Design the rim that joins tyre, axle and decorative face on a 1 kg toy rover, 200,000 a year, for 0.13 N m of drive torque and a child's foot of 200 N on the wheel. Along the axle from the tyre's inboard side, the soft tyre has bead bores of radius 25.2 mm at 1.5 to 4.3 and 24.5 mm at 29 to 32, then a groove up to 33.7; the axle ends at 20 in a hexagon 7 mm across flats and 7 long, tapped M2.5. The face rests at 33.6 and has five equally spaced arms, 5 mm wide, between radii of 21.75 and 23.05 mm, whose barbs reach out to 23.85 and hook outward on a surface at 20; the barbs stand out by 0.8 mm, and the arms must bend inward to pass.

Three neighbours set the heights, so the rim is a drum with one web, 2 mm thick, from 20 to 22. The axle's screw clamps this web, and the face's barbs hook behind it. I mould it in ABS, stiff enough for the drum's thin wall and cheap at this volume.

The bead seats have radii of 25.75 and 25.05 mm, which stretch the tyre by 0.55 mm. A 1 mm rib and a 1.45 mm flange hold each bead between them; these are undercuts, so two side cores form the outside.

The hexagon socket is 7 mm deep in a boss braced by five 1.1 mm ribs, and it widens toward its mouth for draft. Five guides lead the face's arms through the web. They leave 1.2 mm inward, more than the 0.8 by which a barb stands out, and the barb then catches by about 0.7 mm. Where web meets drum and boss, the corners are rounded by 0.8 mm.

The part in build123d (millimetres):

```python
"""Rim."""

import math
from build123d import *

WALL = 2
RIB = 1.1
DRAFT = 0.6
LEAD_IN = 0.3
COVE = 0.8
PLAY = 0.2  # between mouldings
CLEAR = 2.9
BEADS = ((25.2, 1.5, 4.3), (24.5, 29, 32))  # the inboard and the outboard bead: bore radius, from, to
BEAD_GRIP, BEAD_RIB, BEAD_FLANGE = 0.55, 1, 1.45  # stretch of a bead; height of the rib and the flange between which it lies
FACE_FOOT = 33.6
SPOKES = 5
RIM_WEB, RIM_BORE = 20, 23.3  # RIM_BORE: radius at the outboard mouth
SNAP_R = 23.05
SNAP_T = 1.3
SNAP_W = 5
BARB = 0.8
SNAP_ROOM = 1.2
GUIDE_TOP = 32.5
HEX, HEX_L = 7, 7


def lean(height):
    """How far a drafted face leans over a height."""
    return abs(height) * math.tan(math.radians(DRAFT))


def rod(x, y, z0, z1, d):
    return Solid.make_cylinder(d / 2, abs(z1 - z0), Plane((x, y, min(z0, z1))))


def post(x, y, tip, root, r):
    """A drafted round post, of radius r at its tip."""
    return Solid.make_cone(r + lean(tip - root), r, abs(tip - root), Plane((x, y, root), z_dir=(0, 0, tip - root)))


def outline(corners, grow=0.0):
    """A face through corners (x, y) or (x, y, radius), grown outward."""
    with BuildSketch() as sketch:
        Polygon(*[c[:2] for c in corners], align=None)
        for c in corners:
            if len(c) > 2:
                fillet(sketch.vertices().sort_by_distance((c[0], c[1], 0))[0], c[2])
        if grow:
            offset(amount=grow, kind=Kind.INTERSECTION)
    return sketch.face()


def oblong(x0, x1, y0, y1, grow=0.0, r=0.0):
    """A rectangle between limits, grown outward."""
    with BuildSketch() as sketch:
        with Locations(((x0 + x1) / 2, (y0 + y1) / 2)):
            size = abs(x1 - x0) + 2 * grow, abs(y1 - y0) + 2 * grow
            RectangleRounded(*size, r + grow) if r else Rectangle(*size)
    return sketch.face()


def hexagon(flats):
    with BuildSketch() as sketch:
        RegularPolygon(flats / 2, 6, major_radius=False)
    return sketch.face()


def tapered(face, root, tip, angle=DRAFT):
    """A face, drawn out along z from root to tip and narrowing by its draft."""
    face = Pos(0, 0, root) * face
    return Solid.extrude_taper(face if face.normal_at().Z * (tip - root) > 0 else -face, (0, 0, tip - root), angle)


def rib(x0, x1, y0, y1, tip, root):
    """A drafted rib that has these limits at its tip."""
    return tapered(oblong(x0, x1, y0, y1, lean(tip - root)), root, tip)


def turned(corners, axis=Axis.Z):
    """A solid of revolution: corners are (radius, z) about z, or (x, radius) about x."""
    face = outline(corners)
    return Solid.revolve(Plane.XZ * face if axis == Axis.Z else face, 360, axis)


def level(edges, z):
    """Those edges that lie flat at that height."""
    return [edge for edge in edges if all(abs(p.Z - z) < 0.001 for p in edge.positions([0, 0.3, 1]))]


def snap_guide(grow, tip, root):
    """The hole that leads one snap arm through the rim's web, grown outward for its wall."""
    w = SNAP_W / 2 + 0.3 + grow
    return rib(SNAP_R - SNAP_T - SNAP_ROOM - grow, RIM_BORE + 2, -w, w, tip, root)


(r0, a, b), (r1, c, d), top, web = *BEADS, FACE_FOOT, RIM_WEB + WALL
seat0, seat1, ledge, wide = r0 + BEAD_GRIP, r1 + BEAD_GRIP, RIM_BORE - lean(top - RIM_WEB), SNAP_R + BARB + 0.25
inboard = [(wide + lean(RIM_WEB), 0), (seat0 + 0.5, 0), (seat0 + BEAD_FLANGE, 0.15), (seat0 + BEAD_FLANGE, a - 0.35), (seat0, a - 0.05),
           (seat0, b), (seat0 + BEAD_RIB, b + 0.2), (seat0 + BEAD_RIB, b + 1), (seat0, b + 2.5), (seat0, RIM_WEB)]
outboard = [(seat1 - 0.2, web + 1), (seat1 - 0.2, c - 2.5), (seat1 + BEAD_RIB, c - 1), (seat1 + BEAD_RIB, c - 0.2), (seat1, c),
            (seat1, d), (seat1 + BEAD_FLANGE, d + 0.15), (seat1 + BEAD_FLANGE, top - 0.5), (seat1 + BEAD_FLANGE - 0.5, top), (RIM_BORE + LEAD_IN, top), (RIM_BORE, top - LEAD_IN)]
with BuildPart() as guide:
    add(snap_guide(RIB, GUIDE_TOP, web - 0.5))
    add(rod(0, 0, RIM_WEB, top, 2 * RIM_BORE + 1), mode=Mode.INTERSECT)
with BuildPart() as hole:
    add(snap_guide(0, RIM_WEB - 1, top))
    add(turned([(0, RIM_WEB - 1), (ledge, RIM_WEB - 1), (ledge, web), (RIM_BORE, top - LEAD_IN), (0, top - LEAD_IN)]), mode=Mode.INTERSECT)
with BuildPart() as catch:  # a flat seat in the cove for each barb
    add(rib(SNAP_R - 2, wide + 1, -SNAP_W / 2 - 0.6, SNAP_W / 2 + 0.6, RIM_WEB, RIM_WEB - 2))
    add(post(0, 0, RIM_WEB, RIM_WEB - 2, wide - 0.05), mode=Mode.INTERSECT)
with BuildPart() as rim:
    add(turned([(0, RIM_WEB), (wide, RIM_WEB), *inboard, *outboard, (ledge, web), (0, web)]))
    add(post(0, 0, RIM_WEB - HEX_L, RIM_WEB + 1, HEX / 2 + 2.1))
    with PolarLocations(0, SPOKES, 180 / SPOKES):
        add(rib(HEX / 2 + 1.5, wide + 0.6, -RIB / 2, RIB / 2, RIM_WEB - HEX_L + 2, RIM_WEB + 1))
    with PolarLocations(0, SPOKES):  # turned wrongly, the face lands on the web and stands 5 proud
        add(guide.part)
    fillet([edge for z in (RIM_WEB, web) for edge in level(rim.edges(), z) if math.hypot(*tuple(edge @ 0.5)[:2]) < r0], COVE)
    with PolarLocations(0, SPOKES):
        add([hole.part, catch.part], mode=Mode.SUBTRACT)
    add(tapered(hexagon(HEX + PLAY + 2 * lean(HEX_L)), RIM_WEB - HEX_L, RIM_WEB), mode=Mode.SUBTRACT)
    add(rod(0, 0, RIM_WEB - 1, web + 1, CLEAR), mode=Mode.SUBTRACT)

result = rim.part
```
